This gear is the output of a micro servo: it is driven by a pinion, turns a sensor shaft and carries the user's lever. Z 0 is its underside; another gear ends at Z −0.1.

- Pinion: 5.5 mm toward −X, up to Z 4.3; 8 teeth, module 0.35, 22.5°, shift +0.25, tip R1.83. Reduction 23:8.
- Sensor shaft: Ø1.2, tip at Z 4.1, with a 0.2 mm flat on +X above Z 1.5. It must turn without play and push on by hand.
- Case: room R4.65, ceiling at Z 5.1, bearing bore Ø4.06 to Z 6.6. Stops at ±115° from +X, R2.55 outward, hang to Z 4.35; travel is ±100°.
- Lever: 20-tooth spline, Ø3.9, 0.2 deep, Z 6.8 to 9.8, held by a 1.7×4 tapping screw.

Stall is 0.177 N·m for seconds, 48 N on the teeth, with 17.7 N of pull at the lever 10 mm out, and up to 37 N at its innermost hole, 4.8 mm out. Greased, dry or damp air; 500,000 a year.

One moulding in PA6-GF30 carries teeth, journal and spline, so the torque crosses no joint. The 23 teeth are 4.2 mm wide; I estimate 75 MPa on their root section at stall with the load at the tip, against about 110 MPa.

The pinion never reaches the teeth near +X within the travel. A 30° stop lug stands there, out to R4.4, and meets the stops at 100°.

The journal is 4.0 mm. A shoulder at Z 5.0 keeps 0.1 mm below the ceiling. The shaft's seat bottoms on the shaft tip, and two tiny ribs on its flat, 0.005 mm tight once the shaft lies against the round wall opposite, take up the play while still letting the gear slide on.

The screw's 1.45 mm pilot is 4 mm deep and leaves 1.7 mm of solid nylon above the seat. Three pockets, 2.4 mm deep, core out the thick wheel, with spokes between them for the pin gates. The spline's end is tapered to lead the lever on.

The model, in FreeCAD:

```python
"""Output gear."""

import math
import FreeCAD as App
import Part
from FreeCAD import Vector

WALL = 1.0
ROOM_R = 0.3
TOWER_Z = 24.2
LEAD_IN = 0.1
TOP_PLAY = 0.1
CLEAR = 0.15  # where faces must not meet, so that the case closes on its joints
CRUSH = 0.02
PRESSURE_ANGLE, FLANK_STEPS = 22.5, 4
WHEEL_3 = (0.35, 23, -0.1, 4.33, 3.78)
WHEEL_4 = WHEEL_3
FACE_1, FACE_2, FACE_3, FACE_4, WHEEL_GAP = 0.7, 1.45, 1.7, 4.2, 0.2
FLOOR_Z = 13.5
GEAR_1_Z = FLOOR_Z + CLEAR
GEAR_2_Z = GEAR_1_Z + FACE_1 + WHEEL_GAP
GEAR_3_Z = GEAR_2_Z + FACE_2 + WHEEL_GAP
OUTPUT_Z = GEAR_3_Z + FACE_3 + WHEEL_GAP
GATES, GATE_RING_R, GATE_D, GATE_STUB = 3, 2.1, 0.4, 0.1  # pin gates round each gear's hub
GATE_WELL_D, GATE_WELL_DEPTH = 1.0, 0.2  # their stubs stay inside these wells
TOWER_CEILING = TOWER_Z - WALL
SPLINE_D, SPLINE_TOP, SPLINE_L, SPLINE_NOSE = 3.9, 27.9, 3.0, 0.4
SPLINE_TEETH, SPLINE_DEPTH = 20, 0.2
JOURNAL_D = 4.0
SHOULDER_D = 4.8
HORN_PILOT_D, HORN_PILOT_DEPTH = 1.45, 4.0
OUTPUT_HUB_R, OUTPUT_RIM_R, OUTPUT_CORE_DEPTH, SPOKE_ANGLE = 1.5, 2.7, 2.4, 45
SLIDE_PLAY, GRIP_RIB_D, GRIP_RIB_PITCH, GRIP = 0.01, 0.12, 0.44, 0.01  # it slides onto the potentiometer's shaft with about 12 N, on two ribs
LUG_R = 4.4
LUG_ANGLE = 30
LUG_H = TOWER_CEILING - OUTPUT_Z - FACE_4 - CLEAR
POT_SHAFT_D, POT_SHAFT_FLAT, POT_FLAT_Z, POT_SHAFT_TOP = 1.2, 0.2, 19.6, 22.2
HORN_SCREW_D = 1.7

ORIGIN, AXIS_Z = Vector(0, 0, 0), Vector(0, 0, 1)


def polar(r, degrees, z=0.0):
    return Vector(r * math.cos(math.radians(degrees)), r * math.sin(math.radians(degrees)), z)


def gear_outline(gear):
    """Involute teeth with full rounds at their roots, the first one on +X."""
    module, teeth, shift, tip, foot = gear
    alpha, step = math.radians(PRESSURE_ANGLE), 360 / teeth
    base = module * teeth / 2 * math.cos(alpha)
    at_base = (math.pi / 2 + 2 * shift * math.tan(alpha)) / teeth + math.tan(alpha) - alpha
    first, last = (math.acos(min(base / r, 1)) for r in (foot, tip))
    slopes = [first + (last - first) * k / FLANK_STEPS for k in range(FLANK_STEPS + 1)]
    flank = [(base / math.cos(slope), math.degrees(at_base - math.tan(slope) + slope)) for slope in slopes]  # radius, and half the tooth's angle there

    # the root's round leaves the flank at its tangent; its lowest point is midway between two teeth
    half_gap = math.radians(step / 2 - flank[0][1])
    turn = math.pi / 2 - half_gap - first
    root = foot * math.cos(half_gap) - foot * math.sin(half_gap) * math.tan(turn / 2)

    edges = []
    for middle in (k * step for k in range(teeth)):
        back = [polar(r, middle - half) for r, half in flank]
        front = [polar(r, middle + half) for r, half in reversed(flank)]
        following = polar(foot, middle + step - flank[0][1])
        for points in (back, front):
            curve = Part.BSplineCurve()
            curve.interpolate(points)
            edges.append(curve.toShape())
            if points is back:
                edges.append(Part.LineSegment(back[-1], front[0]).toShape())
        edges.append(Part.Arc(front[-1], polar(root, middle + step / 2), following).toShape())
    return Part.Face(Part.Wire(edges))


def gate_places():
    return [polar(GATE_RING_R, 180 + k * 360 / GATES) for k in range(GATES)]


def gate_wells():
    """The wells in a gear's underside, each with the stub of its gate."""
    wells = []
    for place in gate_places():
        well = Part.makeCone(GATE_WELL_D / 2, GATE_WELL_D / 2 - GATE_WELL_DEPTH / 2, GATE_WELL_DEPTH, place)
        stub = Part.makeCylinder(GATE_D / 2, GATE_STUB, place + Vector(0, 0, GATE_WELL_DEPTH - GATE_STUB))
        wells.append(well.cut(stub))
    return wells


def spline_outline(z):
    step, tip, root = 360 / SPLINE_TEETH, SPLINE_D / 2, SPLINE_D / 2 - SPLINE_DEPTH
    tooth = [(root, -0.4), (tip, -0.12), (tip, 0.12), (root, 0.4)]
    points = [polar(r, (k + part) * step, z) for k in range(SPLINE_TEETH) for r, part in tooth]
    return Part.Face(Part.makePolygon(points + points[:1]))


def flatted(d, flat, height):
    """A round with one flat, on +X."""
    return Part.makeCylinder(d / 2, height).cut(Part.makeBox(d, d, height, Vector(d / 2 - flat, -d / 2, 0)))


def core_pocket():
    """One pocket between two spokes, starting on +X, with rounds along its roof."""
    lean = math.atan(LEAD_IN / OUTPUT_CORE_DEPTH)
    setback = ROOM_R * math.tan(math.pi / 4 - lean / 2)

    def corner(x, side):
        angles = (lean, (lean + math.pi / 2) / 2, math.pi / 2)
        return [Vector(x + side * ROOM_R * math.cos(a), 0, OUTPUT_CORE_DEPTH - ROOM_R + ROOM_R * math.sin(a)) for a in angles]

    outer = corner(OUTPUT_RIM_R - LEAD_IN - setback, 1)
    inner = corner(OUTPUT_HUB_R + LEAD_IN + setback, -1)
    hub, rim = Vector(OUTPUT_HUB_R, 0, 0), Vector(OUTPUT_RIM_R, 0, 0)
    profile = Part.Wire([
        Part.LineSegment(hub, rim).toShape(),
        Part.LineSegment(rim, outer[0]).toShape(),
        Part.Arc(*outer).toShape(),
        Part.LineSegment(outer[2], inner[2]).toShape(),
        Part.Arc(inner[2], inner[1], inner[0]).toShape(),
        Part.LineSegment(inner[0], hub).toShape(),
    ])
    return Part.Face(profile).revolve(ORIGIN, AXIS_Z, 360 / GATES - SPOKE_ANGLE)


shoulder, top = TOWER_CEILING - TOP_PLAY - OUTPUT_Z, SPLINE_TOP - OUTPUT_Z
seat_d, seat_top, step_z = POT_SHAFT_D + SLIDE_PLAY, POT_SHAFT_TOP - OUTPUT_Z, POT_FLAT_Z - OUTPUT_Z + CLEAR

wheel = gear_outline(WHEEL_4).extrude(Vector(0, 0, FACE_4))
spline = spline_outline(top - SPLINE_L).extrude(Vector(0, 0, SPLINE_L))
# shoulder under the tower's ceiling, and the journal
collar = Part.makeCylinder(SHOULDER_D / 2, shoulder - FACE_4, Vector(0, 0, FACE_4))
journal = Part.makeCylinder(JOURNAL_D / 2, top - SPLINE_L - shoulder, Vector(0, 0, shoulder))
# stop lug, over teeth that never come into mesh
lug = Part.makeCylinder(LUG_R, FACE_4 + LUG_H, ORIGIN, AXIS_Z, LUG_ANGLE)
lug.rotate(ORIGIN, AXIS_Z, -LUG_ANGLE / 2)
gear = wheel.multiFuse([collar, journal, spline, lug]).removeSplitter()

# lead-in for the horn
nose = [Vector(SPLINE_D / 2 - SPLINE_NOSE, 0, top), Vector(JOURNAL_D / 2, 0, top - 1.4 * SPLINE_NOSE), Vector(JOURNAL_D / 2, 0, top)]
gear = gear.cut(Part.Face(Part.makePolygon(nose + nose[:1])).revolve(ORIGIN, AXIS_Z, 360))

# pockets core the wheel out, between the spokes that carry the gates
pocket = core_pocket()
for k in range(GATES):
    gear = gear.cut(pocket.rotated(ORIGIN, AXIS_Z, 180 + k * 360 / GATES + SPOKE_ANGLE / 2))
for well in gate_wells():
    gear = gear.cut(well)

# The seat's floor stands on the shaft's tip. Two ribs on its flat take up the play; it is round where the shaft is bent most
seat = flatted(seat_d, POT_SHAFT_FLAT - CRUSH, seat_top)
for y in (-GRIP_RIB_PITCH / 2, GRIP_RIB_PITCH / 2):
    rib_x = POT_SHAFT_D / 2 - POT_SHAFT_FLAT - GRIP + GRIP_RIB_D / 2
    seat = seat.cut(Part.makeCylinder(GRIP_RIB_D / 2, seat_top, Vector(rib_x, y, 0)))
gear = gear.cut(seat)
gear = gear.cut(Part.makeCylinder(seat_d / 2, step_z))
gear = gear.cut(Part.makeCone(POT_SHAFT_D / 2 + LEAD_IN, POT_SHAFT_D / 2 - 2 * LEAD_IN, 3 * LEAD_IN))

gear = gear.cut(Part.makeCylinder(HORN_PILOT_D / 2, HORN_PILOT_DEPTH, Vector(0, 0, top - HORN_PILOT_DEPTH)))
gear = gear.cut(Part.makeCone(HORN_SCREW_D / 2, HORN_PILOT_D / 2, (HORN_SCREW_D - HORN_PILOT_D) / 2, Vector(0, 0, top), Vector(0, 0, -1)))

result = gear.removeSplitter()
Part.show(result)
```
